A toddler will spin, grip and pull the round ears of this toy robot, so each must turn freely and stay on under a 90 N pull along its axis. The ear covers a round collar on the head, 37 mm across, whose end face is the datum, without rubbing on it. It is fixed to a hub that turns in the collar: the hub's seat is 2.1 mm beyond the datum, is ringed by a socket of 5.6 mm bore and 1.5 mm height, and has a 2.6 mm tapping screw standing 6.5 mm out of it, of which the last 2.1 mm is its point. Anything that could come off should be too large for the 31.7 mm small-parts cylinder; 120,000 ears a year.

The ear is a shallow dome, 38.8 mm across and 9.9 mm high, moulded in ABS with 2 mm walls. At that width it covers the 37 mm collar and cannot enter the small-parts cylinder. Its rim stops 1 mm short of the collar. The hub's flange, inside the collar, holds that gap only on the way out: with nothing behind the flange, a push slides ear and hub in until the rim rubs. So a rib in each half of the head is asked of the head's designer, 1.5 mm thick and right across the collar, with its face 4.1 mm inside the datum. That is 0.25 mm behind the flange, and keeps a running gap of 1 - 0.25 = 0.75 mm under a straight push. A push on the ear's edge also tips the flange, 18 mm across, in its 0.5 mm of play, and leaves 0.75 - 0.5 × (18.5 - 9) / 18 = 0.49 mm at the collar's edge. A rim only 0.6 mm off the collar would leave 0.09 mm there, which the spread of the mouldings could use up. The head still lacks both ribs and needs them before the ear is made: until then a push makes the rim rub.

A boss in the middle reaches down to the hub's seat. It is 5.4 mm across at its end, so the hub's 5.6 mm socket centres it. The screw comes from the head's side, and nothing shows outside. Ear, hub and screw turn together, so spinning the ear does not work the screw loose.

The hole is 7.3 mm deep for 6.5 mm of screw. Between the lead-in and the screw's point 3.9 mm of full thread holds, and a 90 N pull shears it at 90 / (π × 2.6 × 3.9) = 2.8 MPa. Beyond the hole 1.5 mm of skin remains. All of it opens in one direction, so the mould needs no slide.

The part in CadQuery (millimetres):

```python
"""Ear. A dome with a screw boss, from its rim."""

import math
import cadquery as cq

WALL = 2
RIB_DRAFT = 0.6
EAR_R = 19.4
EAR_H = 9.9
PILOT_D = 2.15
BOSS_D = 5.4
HUB_SEAT = 1.1  # from the rim, which so stays 1 mm off the collar


def slope(degrees):
    return math.tan(math.radians(degrees))


def outline(corners):
    """A closed wire through the corners, each after the first rounded by its radius."""
    profile = cq.Workplane("XZ").moveTo(*corners[0])
    for before, corner, after in zip(corners, corners[1:], [*corners[2:], corners[0]]):
        if len(corner) == 2:
            profile = profile.lineTo(*corner)
            continue
        here, radius = cq.Vector(*corner[:2]), corner[2]
        back = (cq.Vector(*before[:2]) - here).normalized()
        on = (cq.Vector(*after[:2]) - here).normalized()
        half = back.getAngle(on) / 2
        leg = radius / math.tan(half)
        start, end = here + back * leg, here + on * leg
        middle = here + (back + on).normalized() * (radius / math.sin(half) - radius)
        profile = profile.lineTo(start.x, start.y).threePointArc((middle.x, middle.y), (end.x, end.y))
    return profile.close()


def turned(profile):
    """A profile of (radius, z) revolved about z."""
    return outline(profile).revolve(360, (0, 0, 0), (0, 1, 0))


def pilot(z0, z1):
    """The hole in which a tapping screw cuts its thread, with a lead-in."""
    return turned([(0, z0 - 1), (PILOT_D / 2 + 0.4, z0 - 1), (PILOT_D / 2 + 0.4, z0), (PILOT_D / 2, z0 + 0.5),
                   (PILOT_D / 2 - (z1 - z0) * slope(RIB_DRAFT), z1), (0, z1)])


ear = turned([(0, EAR_H), (7, EAR_H, 25), (EAR_R - 0.3, EAR_H - 4, 4.6), (EAR_R, 0), (EAR_R - WALL + 0.1, 0), (EAR_R - WALL - 0.2, EAR_H - 5.5, 2.6), (6.7, EAR_H - WALL, 20),
              (BOSS_D / 2 + 0.1, EAR_H - WALL, 0.4), (BOSS_D / 2, HUB_SEAT), (0, HUB_SEAT)])

result = ear.cut(pilot(HUB_SEAT, EAR_H - 1.5))
```
